In a percussion robot's drive, built ten times a year, a NEMA 17 motor stands shaft down on this shelf, held by M3 x 10 screws from below (31 mm square, 22 mm pilot, 4.5 mm of thread). Measured from the shaft axis, side plates stand at x ±17, with housings 4.15 mm deep, 64.1 wide and 9.1 high; 2.9 x 16 screws come through the left one's 4.85 mm floor at y ±9, mid-height. Two 4 mm guide rods, at x -5.5, y -19.5 and x 5.5, y 19.5, end 6 mm above the shelf's underside, and a 10 mm stop sleeve on the second pushes up with at most 340 N: 250 N from the drive and 90 N from the weight of the robot's arms.

The housings call for a 9 mm sheet, and plywood of that thickness is routed with the shelf's tongues as part of its outline. Sheets sold as 9 mm differ by a few tenths, so each batch is measured first and its thickness entered as PLY, for the shelf and the housings alike. The left tongue reaches the housing's floor, where the screws draw it tight; the right one ends 0.2 mm short, so the second plate can always close.

The screw heads are sunk 3 mm from below. That leaves 6 mm of grip and 4 mm of thread in the motor, just short of its 4.5 mm limit. The pilot hole is 22.2 mm.

The rods enter blind sockets 6.2 mm deep, which locate them sideways without pressing on their ends. A 0.5 mm recess centres the stop sleeve, whose end puts about 6 MPa on the wood at 340 N. Pilot holes of 2 mm in the left edge keep the screws from splitting the plies.

CAD program (OpenSCAD, mm):

```openscad
// Motor shelf. Its underside is on z = 0; its corners run straight into the two tongues.

$fn = 96;
eps = 0.01;

PLY = 9;
THICK_PLY = 15;
FIT = 0.1;  // a mortise or housing is so much wider than what it takes
LEAD_IN = 0.5;
M3_HOLE = 3.4;
TAPPING_PILOT = 2;
PILOT_SPARE = 1;
BODY_IN = 17;  // centre to a body plate's inner face
MOTOR_W = 42.3;
MOTOR_HOLES = 31;
PILOT_D = 22;
SHELF_Z = 163;
SHELF_Y = 35;
SHELF_CORNER = 3;
SHELF_TONGUE = SHELF_Y - SHELF_CORNER;
PILOT_HOLE = PILOT_D + 2 * FIT;
MOTOR_SINK_D = 6.5;
MOTOR_SINK = 3;
HOUSING_DEPTH = MOTOR_W / 2 - BODY_IN;  // as far as the motor's sides reach into the body plates, which are clamped onto it
MOTOR_SCREWS = [for (i = [-1, 1], k = [-1, 1]) [i * MOTOR_HOLES / 2, k * MOTOR_HOLES / 2]];
FOOT_TOP = 36;
FOOT_Z = FOOT_TOP - THICK_PLY;
HOUSED_LEFT = BODY_IN + HOUSING_DEPTH;
HOUSED_RIGHT = BODY_IN + HOUSING_DEPTH - 2 * FIT;
FRAME_SCREW_Y = [-9, 9];
FRAME_SCREW_L = 16;
FRAME_PILOT_DEPTH = FRAME_SCREW_L - (PLY - HOUSING_DEPTH) + PILOT_SPARE;
GUIDE_HOLE = 4.1;
GUIDE_L = 148;
GUIDE_AT = [5.5, 19.5];
GUIDES = [for (s = [-1, 1]) s * GUIDE_AT];  // both rods; the second carries the stop sleeve
GUIDE_SOCKET = FOOT_Z + GUIDE_L - SHELF_Z + 2 * FIT;
GUIDE_FLANGE = 1.5;
CARRIER_H = 26;
CARRIER_TOP = 67;
TRAVEL = 50;  // of the carrier that slides on the guide rods, up to the stop sleeve
LIFT_LOW = FOOT_TOP - (CARRIER_TOP - CARRIER_H);
LIFT_HIGH = LIFT_LOW + TRAVEL;
STOP_D = 10;
STOP_L = 50;
STOP_Z = CARRIER_TOP + GUIDE_FLANGE + LIFT_HIGH;
STOP_SEAT = STOP_D + 2 * FIT;
STOP_SINK = STOP_Z + STOP_L - SHELF_Z;

rear = [[-HOUSED_LEFT, SHELF_TONGUE], [-BODY_IN, SHELF_TONGUE], [SHELF_CORNER - BODY_IN, SHELF_Y],
        [BODY_IN - SHELF_CORNER, SHELF_Y], [BODY_IN, SHELF_TONGUE], [HOUSED_RIGHT, SHELF_TONGUE]];

// The points mirrored about the x axis, last one first.
function flipped(points) = [for (i = [len(points) - 1 : -1 : 0]) [points[i][0], -points[i][1]]];

// Clearance hole for a motor screw, its head sunk into the underside.
module motor_screw() {
    translate([0, 0, -eps]) {
        cylinder(h = PLY + 2 * eps, d = M3_HOLE);
        cylinder(h = MOTOR_SINK + eps, d = MOTOR_SINK_D);
    }
}

// Blind socket for a guide rod, with its lead-in at height mouth.
module guide_socket(mouth = 0) {
    translate([0, 0, -eps])
        cylinder(h = GUIDE_SOCKET + eps, d = GUIDE_HOLE);
    translate([0, 0, mouth - eps])
        cylinder(h = LEAD_IN + eps, r1 = GUIDE_HOLE / 2 + LEAD_IN + eps, r2 = GUIDE_HOLE / 2);
}

module shelf() {
    difference() {
        linear_extrude(PLY)
            polygon(concat(rear, flipped(rear)));

        translate([0, 0, -eps])
            cylinder(h = PLY + 2 * eps, d = PILOT_HOLE);

        for (p = MOTOR_SCREWS)
            translate(p) motor_screw();

        translate(GUIDES[0]) guide_socket();
        translate(GUIDES[1]) {
            guide_socket(STOP_SINK);
            translate([0, 0, -eps])
                cylinder(h = STOP_SINK + eps, d = STOP_SEAT);
        }

        for (y = FRAME_SCREW_Y)
            translate([-HOUSED_LEFT - eps, y, PLY / 2])
                rotate([0, 90, 0])
                    cylinder(h = FRAME_PILOT_DEPTH + eps, d = TAPPING_PILOT);
    }
}

shelf();
```
